A desk lamp's arm and its counterweight tail meet in this half of the tilt joint. The datum is its friction face, centred on an M5 pivot. Arm and tail lie on one line 9 mm behind the face, each with 11 mm of M12 x 1 thread ending 6.5 mm from the pivot. A nylon ring, 34 x 28.2 x 1 mm, must stay centred on the face under 190 N. Beyond it the fixed half has a 2.5 mm web with a curved slot, 8.6 mm wide on a 9.5 mm radius and centred straight above the pivot, for limiting the tilt to 40 degrees each side of level; misuse puts 650 N there. Two 1.9 mm mains leads must cross between the halves without being sheared. A locking M5 nut, 8 mm across flats, may not turn. A 35 mm cap with a 31.52 mm spigot, 2 mm deep, closes the back. Needed: 20,000 a year.

The leads and the tilt stop both have to cross the joint, so one hollow lug does both jobs. It is 8 mm across, stands 3 mm from the face and reaches 2 mm into the slot, leaving 0.5 mm for ring wear. Its bore tapers from 5.4 to 5.0 mm and is rounded 0.8 mm at both mouths for the leads. At the root, 650 N gives about 22 MPa of shear.

A 27.8 mm register, 0.5 mm high, centres the ring. Two ribs 8.2 mm apart stop the nut turning.

All this is cheap in a zinc die casting, with the two opposed sockets drilled and tapped. The 35 mm cup has a 2.5 mm web, 2 degrees of draft inside and a bored cap seat. The friction face stays uncoated.

The model, in CadQuery:

```python
"""Moving hub."""

import cadquery as cq

PLAY = 0.2
TUBE_D = 12
HUB_D = 35
HUB_W, WEB, HUB_BORE = 19, 2.5, 30.6        # each half is a cup
DRAFT_OUT, DRAFT_IN, CAST_ROUND, LUG_ROUND = 0.8, 2, 0.4, 0.3
SOCKET_R, SOCKET_Z, SOCKET_W, SOCKET_ROUND = 6.5, 9, 15.5, 6.5      # bosses for the tubes
MOVING_SOCKETS = (0, 180)
CAP_SEAT = 31.5
CAP_DEPTH = 2.2
PIVOT_HOLE = 5.1
REGISTER_D, REGISTER_H = 27.8, 0.5          # centres the ring
LUG_R = 9.5
LUG_D = 8
LUG_H = 3
LUG_BORE, LUG_MOUTH = 5.4, 0.8              # the leads' way through it, rounded at both ends
RIB_GAP, RIB_L, RIB_T, RIB_H = 8.2, 7, 1.7, 3           # hold the ISO 7040 M5 nut


def hub_cup(sockets, machined):
    """What both hub halves share: friction face at z = 0, a tube boss at each angle, the cap's seat."""
    boss = (
        cq.Workplane("XY", origin=(0, 0, WEB))
        .center(SOCKET_R + HUB_D / 4, 0)
        .rect(HUB_D / 2, SOCKET_W)
        .extrude(HUB_W - CAP_DEPTH - PLAY - WEB, taper=DRAFT_IN)
        .faces(">Z").edges("|X").fillet(SOCKET_ROUND)
    )
    hollow = (
        cq.Workplane("XY", origin=(0, 0, HUB_W))
        .circle(HUB_BORE / 2)
        .extrude(WEB - HUB_W, taper=DRAFT_IN)
    )
    for angle in sockets:
        hollow = hollow.cut(boss.rotate((0, 0, 0), (0, 0, 1), angle))
    hollow = hollow.edges("not >Z").fillet(CAST_ROUND)

    cup = (
        cq.Workplane("XY", origin=(0, 0, HUB_W))
        .circle(HUB_D / 2)
        .extrude(-HUB_W, taper=DRAFT_OUT)
        .cut(hollow)
    )
    if machined:
        seat = cq.Workplane("XY", origin=(0, 0, HUB_W)).circle(CAP_SEAT / 2).extrude(-CAP_DEPTH)
        cup = cup.cut(seat)
        tube = (
            cq.Workplane("YZ", origin=(SOCKET_R - 1, 0, SOCKET_Z))
            .circle(TUBE_D / 2)
            .extrude(HUB_D)
        )
        for angle in sockets:
            cup = cup.cut(tube.rotate((0, 0, 0), (0, 0, 1), angle))     # M12 x 1
    return cup


machined = True

register = cq.Workplane("XY").circle(REGISTER_D / 2).extrude(-REGISTER_H)
lug = (
    cq.Workplane("XY", origin=(0, LUG_R, -REGISTER_H))
    .circle(LUG_D / 2)
    .extrude(REGISTER_H - LUG_H, taper=DRAFT_OUT)
)
p = (
    hub_cup(MOVING_SOCKETS, machined)
    .union(register)
    .union(lug)
    .edges(cq.selectors.NearestToPointSelector((0, LUG_R, -REGISTER_H)))
    .fillet(LUG_ROUND)
)

lug_bore = (
    cq.Workplane("XY", origin=(0, LUG_R, WEB))
    .circle(LUG_BORE / 2)
    .extrude(-WEB - LUG_H, taper=DRAFT_IN)
)
reach = (LUG_BORE + LUG_D) / 4              # between the bore and the lug's outside
p = (
    p.cut(lug_bore)
    .edges(
        cq.selectors.BoxSelector(
            (-reach, LUG_R - reach, -LUG_H - 1),
            (reach, LUG_R + reach, WEB + 1),
            boundingbox=True,
        )
    )
    .edges("%CIRCLE")
    .fillet(LUG_MOUTH)
)

ribs = (
    cq.Workplane("XY", origin=(0, 0, WEB))
    .pushPoints([(0, -(RIB_GAP + RIB_T) / 2), (0, (RIB_GAP + RIB_T) / 2)])
    .rect(RIB_L, RIB_T)
    .extrude(RIB_H, taper=DRAFT_IN)
)
p = p.union(ribs)
if machined:
    pivot = cq.Workplane("XY", origin=(0, 0, -LUG_H)).circle(PIVOT_HOLE / 2).extrude(LUG_H + HUB_W)
    p = p.cut(pivot)

result = p
```
